This body holds the ball, seats and stem of a PVC ball valve. Datum: ball centre, X along the pipe, Z up the stem.
- 60 mm ball and 60 mm long stem enter from the +X end, at x = 41.5.
- Seat at the -X end: 50.3 mm outside, 38.5 bore, back at x = -25.5, on a 45 x 3 O-ring. A flat flange meets x = -43 over another.
- Carrier in the +X end: 68.7 mm nose, 63 x 3.5 O-ring at x = 24, trapezoid thread 73.4 x 3.
- Union nuts, both ends: trapezoid thread 86 x 4, |x| from 20 to 40.
- Stem: 21.9 mm, O-rings at z = 40 and 47, 28 mm collar with its top at z = 34.5.
- Handle: stops at 0 and 90 degrees, 17.5 N m, by two 5 mm ribs at radius 14 to 16.6.
- 10.3 bar, tested at 15.
- 100,000 a year; moulds without unscrewing cores.

Pressure and two outside threads set the form. I mould it in PVC-U between halves that part through the axis, so the union threads need no cutting. A core from each end forms the inside; the seal bore and carrier thread are then turned.

The barrel is 82 mm across and 6.5 mm thick at the 69 mm seal bore, which gives 8.7 MPa of hoop stress at 15 bar. The -X end wall takes about 3.7 kN when the valve is shut at 10.3 bar, so a 3 mm radius joins it to the barrel. Eight pockets between 2.5 mm webs core that wall from its face, to avoid a thick lump.

The neck needs a core pin in the mould, since a solid one would be far over 10 mm thick; it is then bored 22 mm. A ring faced under it stops the stem's collar, and a 14 degree cone leads the O-rings in. Two lugs along the neck leave the handle's ribs a quarter turn.

CAD program (CadQuery, mm):

```python
"""Body."""

from math import radians, sqrt, tan
import cadquery as cq

DRAFT = 1
CORE_DRAFT = 0.6
PLAY = 0.3  # on the diameter of what turns or slides, on the radius of the threads
FLANK = 15
UNION_THREAD, UNION_START, UNION_TURNS = (41, 2, 4), 20, 5
CARRIER_THREAD, CARRIER_START, CARRIER_TURNS = (35, 1.7, 3), 32.5, 3
BARREL_R, GATE_D, GATE_HIGH, SEAM_HIGH = 41, 8, 0.8, 0.2
NECK_R, NECK_STEP, NECK_BLEND = 17, 43.5, 2
BODY_END = 43  # union faces of the body's closed end and of the carrier
TAKE_UP = 1.5  # the carrier stands this far proud of the body, so that connector and nut follow it as the seats are set
SPIGOT_R, NECK_TOP, LUG_R, LUG_TOP = 13.6, 62, 16.2, 60  # the neck inside the hub and the two stop lugs along it
PORT_R, WALL_X, CHAMBER_R = 19.25, 20, 33.9  # waterway and ball chamber
WALL_ROOT = 3  # radius from the barrel into the end wall, which takes the shut ball's thrust
LEDGE_Z, LEDGE_R, STEM_BORE_R = 34.5, 14.3, 11  # the ring that the stem's collar bears on, and the neck's bore
STEM_LEAD_IN, STEM_LEAD_ANGLE = 3, 14  # cone for the stem's O-rings
SEAL_BORE_R, SEAL_BORE_FROM, SEAL_BORE_TO, LEAD_IN = 34.5, 18, 26, 2.2  # for the carrier's O-ring
CHAMFER = 0.5  # on the mouth of the carrier's thread
WEBS, WEB, POCKET_R, POCKET_KNEE = 8, 2.5, 26.9, 31.5  # cored pockets of the union face at -X
BODY_POCKET = (25, 29.5, 35.5, 36)  # floor x, floor radii, outer radius at the face
FACE_RING, FACE_GROOVE, BACK_DEEP, UNION_DEEP = (45, 3), 3.6, 2.2, 2.35
FACE_GRIP = 0.3  # the outer wall of each face groove is this much tighter than its ring, and keeps it in
SEAT_BACK = 25.5
SEAT_FLOAT = 0.2  # the seat rides on its backing ring, this far off the recess floor
COLLAR = 3.5
STOP_RIB = 5
RECESS_X = SEAT_BACK + SEAT_FLOAT
FACE_GROOVE_R = FACE_RING[0] / 2 + FACE_RING[1] - FACE_GRIP
OPEN_END = BODY_END - TAKE_UP


def slope(run, angle=DRAFT):
    return run * tan(radians(angle))


def turned(*outline):
    """A round body about X from its section: points (x, radius)."""
    return cq.Workplane("XY").polyline(outline).close().revolve(360, (0, 0, 0), (1, 0, 0))


def thread(size, start, turns, play=0):
    """A right-hand ridge round X that starts toward +Y; with play, the groove that it runs in."""
    root, deep, pitch = size
    flank = [(pitch / 4 + play / 2 - slope(high - deep / 2, FLANK), root + high) for high in (-0.1, deep + play)]
    helix = cq.Wire.makeHelix(pitch, pitch / 2, root, dir=cq.Vector(1, 0, 0))
    half_turn = (
        cq.Workplane("XZ")
        .polyline(flank + [(-x, r) for x, r in flank[::-1]])
        .close()
        .sweep(cq.Workplane(obj=helix), isFrenet=True)
        .val()
    )
    return cq.Workplane("XY").newObject(
        [
            half_turn.moved(cq.Location((start + half * pitch / 2, 0, 0), (1, 0, 0), 180 * half - 90))
            for half in range(round(2 * turns))
        ]
    )


def port():
    """The end wall's seat recess, backing groove, waterway and union groove, drawn at +X and turned to -X when cut."""
    inner, outer = FACE_GROOVE_R - FACE_GROOVE, FACE_GROOVE_R
    back_x, union_x = RECESS_X + BACK_DEEP, BODY_END - UNION_DEEP
    room = turned(
        (WALL_X, 0),
        (WALL_X, outer + slope(back_x - WALL_X, CORE_DRAFT)),
        (back_x, outer),
        (back_x, inner),
        (RECESS_X, inner),
        (RECESS_X, PORT_R),
        (BODY_END, PORT_R + slope(BODY_END - RECESS_X, CORE_DRAFT)),
        (BODY_END, 0),
    )
    return room.union(turned((BODY_END, inner), (union_x, inner), (union_x, outer), (BODY_END, outer)))


def pockets(floor_x, floor_in, floor_out, outer):
    """Cored pockets between radial webs in a union face."""
    deep, narrow = BODY_END - floor_x, slope(BODY_END - POCKET_KNEE)
    room = turned(
        (BODY_END, POCKET_R),
        (POCKET_KNEE, POCKET_R + narrow),
        (floor_x, floor_in),
        (floor_x, floor_out),
        (POCKET_KNEE, outer - narrow),
        (BODY_END, outer),
    )
    webs = (
        cq.Workplane("YZ", origin=(floor_x, 0, 0))
        .polarArray(floor_out, 180 / WEBS, 360, WEBS)
        .rect(floor_out, WEB + 2 * slope(deep))
        .extrude(deep, taper=DRAFT)
    )
    return room.cut(webs)


def chamber_outline():
    """The body's inside, from its end wall to its open end."""
    crest_r = CARRIER_THREAD[0] + PLAY
    return [
        (-WALL_X, CHAMBER_R),
        (SEAL_BORE_FROM - 1, CHAMBER_R + slope(WALL_X + SEAL_BORE_FROM - 1, CORE_DRAFT)),
        (SEAL_BORE_FROM, SEAL_BORE_R),
        (SEAL_BORE_TO, SEAL_BORE_R),
        (SEAL_BORE_TO + LEAD_IN, crest_r),
        (OPEN_END - CHAMFER, crest_r),
        (OPEN_END, crest_r + CHAMFER),
    ]


machined = True

inside = chamber_outline() if machined else [(-WALL_X, CHAMBER_R), (OPEN_END, CHAMBER_R + slope(WALL_X + OPEN_END, CORE_DRAFT))]

neck = (
    cq.Workplane("XY", origin=(0, 0, NECK_STEP / 2))
    .circle(NECK_R + slope(NECK_STEP / 2))
    .extrude(NECK_STEP / 2, taper=DRAFT)
)
body = (
    turned((-BODY_END, 0), (-BODY_END, BARREL_R), (OPEN_END, BARREL_R), (OPEN_END, 0))
    .union(neck)
    .edges("%BSPLINE")
    .fillet(NECK_BLEND)
)
spigot = cq.Workplane("XY", origin=(0, 0, NECK_STEP)).circle(SPIGOT_R).extrude(NECK_TOP - NECK_STEP, taper=CORE_DRAFT)
body = body.union(spigot)

# the handle's ribs swing a quarter turn between the two lugs
lug_side = STOP_RIB / 2
lug_end = sqrt(LUG_R**2 - lug_side**2)
lug = (
    cq.Workplane("XY", origin=(0, 0, NECK_STEP))
    .moveTo(lug_side, lug_side)
    .lineTo(lug_end, lug_side)
    .threePointArc((LUG_R / sqrt(2), LUG_R / sqrt(2)), (lug_side, lug_end))
    .close()
    .extrude(LUG_TOP - NECK_STEP, taper=CORE_DRAFT)
)
body = body.union(lug).union(lug.rotate((0, 0, 0), (0, 0, 1), 180))

# gate pad and parting seam
gate = (
    cq.Workplane("XZ", origin=(0, GATE_HIGH - BARREL_R, 0))
    .circle(GATE_D / 2 + slope(2 * GATE_HIGH, 10))
    .extrude(2 * GATE_HIGH, taper=10)
)
seam = (
    cq.Workplane("YZ")
    .pushPoints([(-BARREL_R, 0), (BARREL_R, 0)])
    .polygon(4, 2 * SEAM_HIGH)
    .extrude(UNION_START, both=True)
)
body = body.union(gate).union(seam)

for turn in (0, 180):
    body = body.union(thread(UNION_THREAD, UNION_START, UNION_TURNS).rotate((0, 0, 0), (0, 0, 1), turn))

chamber = turned((-WALL_X, 0), *inside, (OPEN_END, 0)).faces("<X").edges().fillet(WALL_ROOT)
body = body.cut(chamber)
for room in (port(), pockets(*BODY_POCKET)):
    body = body.cut(room.rotate((0, 0, 0), (0, 0, 1), 180))

if machined:
    mouth_r, under = STEM_BORE_R + slope(STEM_LEAD_IN, STEM_LEAD_ANGLE), LEDGE_Z - COLLAR
    stem_bore = (
        cq.Workplane("XZ")
        .polyline(
            [
                (0, under),
                (LEDGE_R, under),
                (LEDGE_R, LEDGE_Z),
                (mouth_r, LEDGE_Z),
                (STEM_BORE_R, LEDGE_Z + STEM_LEAD_IN),
                (STEM_BORE_R, NECK_TOP),
                (0, NECK_TOP),
            ]
        )
        .close()
        .revolve(360, (0, 0, 0), (0, 1, 0))
    )
    body = body.cut(stem_bore)
    body = body.cut(thread(CARRIER_THREAD, CARRIER_START - CARRIER_THREAD[2], CARRIER_TURNS + 1.5, PLAY))

result = body
```
